- The turning axle of a robot's wrist. It carries the gripper's motor behind and the gripper's palm in front.
- Datum: the motor's front face, z forward. The motor is 35 mm across, with a 12 mm pilot 2 mm high and four M3 threads on a 26 mm circle.
- Two 15 × 24 × 5 mm ball bearings sit at z = 8 to 13 and 45 to 50 mm. A fixed plate begins at z = 8 mm, round the first.
- A gear bored 15 mm sits between them, with an M4 dog-point set screw at z = 31 mm. The palm, bored 15 mm, covers z = 50.1 to 60 mm, with a like screw at z = 57 mm, a quarter turn on. Each dog is 2.5 mm across and 2 mm long.
- A 10 mm screw spindle turns inside, along the axis.
- Loads: 1 kg held at z = 130 mm, and 3 N m of torque at peak.
- Ten a year.

Everything here weighs on the arm, and the loads are small, so I turn the spindle from 6061 aluminium bar.

- **Tube.** The bearings fix 15 mm outside. A 10.5 mm bore clears the inner screw by 0.25 mm all round and leaves a 2.25 mm wall. At 3 N m the tube sees 6 MPa away from its cross holes.
- **Flange.** It matches the motor's 35 mm and is 6 mm thick, with a 12 mm recess for the pilot and four 3.4 mm holes. The motor's screws go in from the front; their 1.65 mm heads pass the fixed plate by 0.35 mm.
- **Shoulder.** A 17.5 mm step, 2 mm long, bears on the rear bearing's inner ring only, so a pull on the hand goes into that bearing.
- **Torque.** Each dog enters a 2.5 mm hole through one wall. It presses on the aluminium with about 3,000 / 6.5 / 5 = 92 MPa and ends inside the wall, clear of the turning screw.

The model, in build123d:

```python
"""Roll spindle. Carries the gripper's motor behind, and the palm in front.
The motor's front face, the brief's z = 0, lies at z = 36 here; z runs forward in both."""

from math import cos, radians, sin
from build123d import *

LEAD = 0.5  # lead-in chamfer on shaft ends, spigots and seats
SNUG = 0.012
FLOAT = 0.1  # end play
CLEAR = {3: 3.4, 4: 4.5, 5: 5.5, 6: 6.6, 8: 9, 10: 11}  # ISO 273 medium
DOG = (4, 10, 2.5, 2)  # ISO 4028 set screw: thread, length, and its dog's diameter and length
BEARING = {"7201": (12, 32, 10), "6000": (10, 26, 8), "6002": (15, 32, 9), "6004": (20, 42, 12), "6005": (25, 47, 12), "6008": (40, 68, 15),
           "6802": (15, 24, 5), "6804": (20, 32, 7), "6805": (25, 37, 7), "6903": (17, 30, 7)}  # ISO 15: bore, outside, width
GEARMOTOR = [(35, 32), (32, 54), (44, 24)]
GEARMOTOR_PCD = 26
GEARMOTOR_PILOT = 12
CROSS_S = (44, 80)
ROLL_S = 54
ROLL_W = 8
ROLL_SCREW_S = ROLL_S + ROLL_W + 5
ROLL_NOSE = 17.5  # across the shoulders at the roll bearings' inner rings
GRIP_MOTOR_S = 36
PALM_S = 89
PALM_SCREW = 4


def polar(r, angle):
    return r * cos(radians(angle)), r * sin(radians(angle))


def ring_of(pcd, count, start=0):
    return [polar(pcd / 2, start + 360 * k / count) for k in range(count)]


def level(z, way=1):
    """The face at height z, looking up or down; x and y keep their meaning when it looks up."""
    return Plane((0, 0, z), (1, 0, 0), (0, 0, way))


def radial(r, z, angle=0):
    """The face at radius r and height z that looks out from the z axis."""
    return Plane((*polar(r, angle), z), (0, 0, 1), (*polar(1, angle), 0))


def anticlockwise(corners):
    area = sum(a[0] * b[1] - a[1] * b[0] for a, b in zip(corners, [*corners[1:], corners[0]]))
    return list(corners if area > 0 else corners[::-1])


def outline(*corners):
    """A flat outline; a third number rounds that corner."""
    with BuildSketch() as s:
        Polygon(*[c[:2] for c in anticlockwise(corners)], align=None)
        for x, y, *radius in corners:
            if any(radius):
                fillet(s.vertices().sort_by_distance((x, y, 0))[0], radius[0])
    return s.sketch


def half_section(*corners, lead=LEAD):
    """The (r, z) section of a turned piece, with a lead-in on every square outside corner."""
    points, broken = [Vector(c) for c in anticlockwise(corners)], []
    for a, p, b in zip([points[-1], *points], points, [*points[1:], points[0]]):
        u, v = p - a, b - p
        size = min(lead, 0.4 * u.length, 0.4 * v.length)
        square = size >= 0.3 and p.X > 0 and u.normalized().cross(v.normalized()).Z > 0.99
        broken += [p - u.normalized() * size, p + v.normalized() * size] if square else [p]
    return Plane.XZ * outline(*[(p.X, p.Y) for p in broken])


def stepped(start, outside, bore=0, lead=LEAD):
    """The section of a stepped shaft or sleeve; outside and bore list (diameter, where it ends)."""
    def side(steps):
        begins = [start, *(end for _, end in steps)]
        return [p for (d, end), begin in zip(steps, begins) for p in ((d / 2, begin), (d / 2, end))]
    return half_section(*side(outside), *side(bore if isinstance(bore, list) else [(bore, outside[-1][1])])[::-1], lead=lead)


def sink(face, points, section):
    """Cuts a round section into the face at each point."""
    tool = Solid.revolve(section.face(), 360, Axis.Z)
    with Locations(*[face.location * Pos(x, y) for x, y in points]):
        add(tool, mode=Mode.SUBTRACT)


def drill(face, points, d, depth):
    sink(face, points, stepped(-depth, [(d, 0)], lead=0))


MOTOR_SCREWS = ring_of(GEARMOTOR_PCD, 4, 45)


def dog_hole(z, angle, size="6802"):
    """Through one wall of a hollow spindle's journal for this bearing, for the dog of a hub's set screw."""
    drill(radial(BEARING[size][0] / 2 + FLOAT, z, angle), [(0, 0)], DOG[2], BEARING[size][0] / 2)


flange = GRIP_MOTOR_S + 6
with BuildPart() as p:
    revolve(stepped(GRIP_MOTOR_S, [(GEARMOTOR[0][0], flange), (ROLL_NOSE, CROSS_S[0]), (BEARING["6802"][0] + SNUG, PALM_S + 7)], [(GEARMOTOR_PILOT, GRIP_MOTOR_S + 3), (10.5, PALM_S + 7)]), Axis.Z)
    drill(level(flange), MOTOR_SCREWS, CLEAR[3], 6)
    dog_hole(ROLL_SCREW_S, 0)
    dog_hole(PALM_S + PALM_SCREW, 90)

result = p.part
```
